- A removable lid on a robot's forearm that carries the gripper's air valve and the user's connections.
- Datum: the centre of a 48 × 76 mm opening in the arm's flat top; x along the arm, y across.
- Four M4 threads in the arm at x = ±25, y = ±45.
- The valve hangs inside: 16 × 64 × 28 mm, 70 g, with two M3 threads 48 mm apart on its long axis.
- One signal socket and one air outlet, both M12 with 18 mm nuts, face up.
- Valve and fittings are put together on the bench and go in with the lid.
- Plugs are pushed in and pulled out by hand, daily.
- IP40; 200 a year.

Everything on the lid has to drop through the opening in one go, so the layout comes first. The valve lies across the arm at x = 13, which leaves 3 mm to the opening's edge. The two fittings share the other half at x = −11, 36 mm apart, so that a spanner gets round each nut.

The lid measures 64 × 102 mm. It overlaps the opening by 8 mm along the arm and 13 mm across it, where the screws sit.

Pulling plugs is the only real load. A 2 mm S235 plate held at four corners is stiff enough for that, and thin enough for any bulkhead thread. All holes come from the laser, with 12.4 mm for the M12 fittings. Nothing needs tapping, since the threads are in the arm, the valve and the nuts.

The model, in CadQuery:

```python
"""Service plate."""

import cadquery as cq

CLEAR = {3: 3.4, 4: 4.5, 5: 5.5, 6: 6.6, 8: 9, 10: 11, 12: 13.5, 20: 22}
BULKHEAD_HOLE = 12.4


def corners(x, y, centre=(0, 0)):
    return [(centre[0] + i * x, centre[1] + j * y) for i in (1, -1) for j in (1, -1)]


SERVICE = (64, 102, 2)
SERVICE_SCREWS = corners(25, 45)
SIGNAL_SOCKET = (-11, -14)
AIR_OUTLET = (-11, 22)
VALVE_X = 13
VALVE_SCREWS = (-24, 24)

result = (
    cq.Workplane("XY")
    .box(*SERVICE, centered=(True, True, False))
    .edges("|Z")
    .fillet(3)
    .faces(">Z")
    .workplane(origin=(0, 0, SERVICE[2]))
    .pushPoints(SERVICE_SCREWS)
    .hole(CLEAR[4])
    .pushPoints([(VALVE_X, y) for y in VALVE_SCREWS])
    .hole(CLEAR[3])
    .pushPoints([SIGNAL_SOCKET, AIR_OUTLET])
    .hole(BULKHEAD_HOLE)
)
```
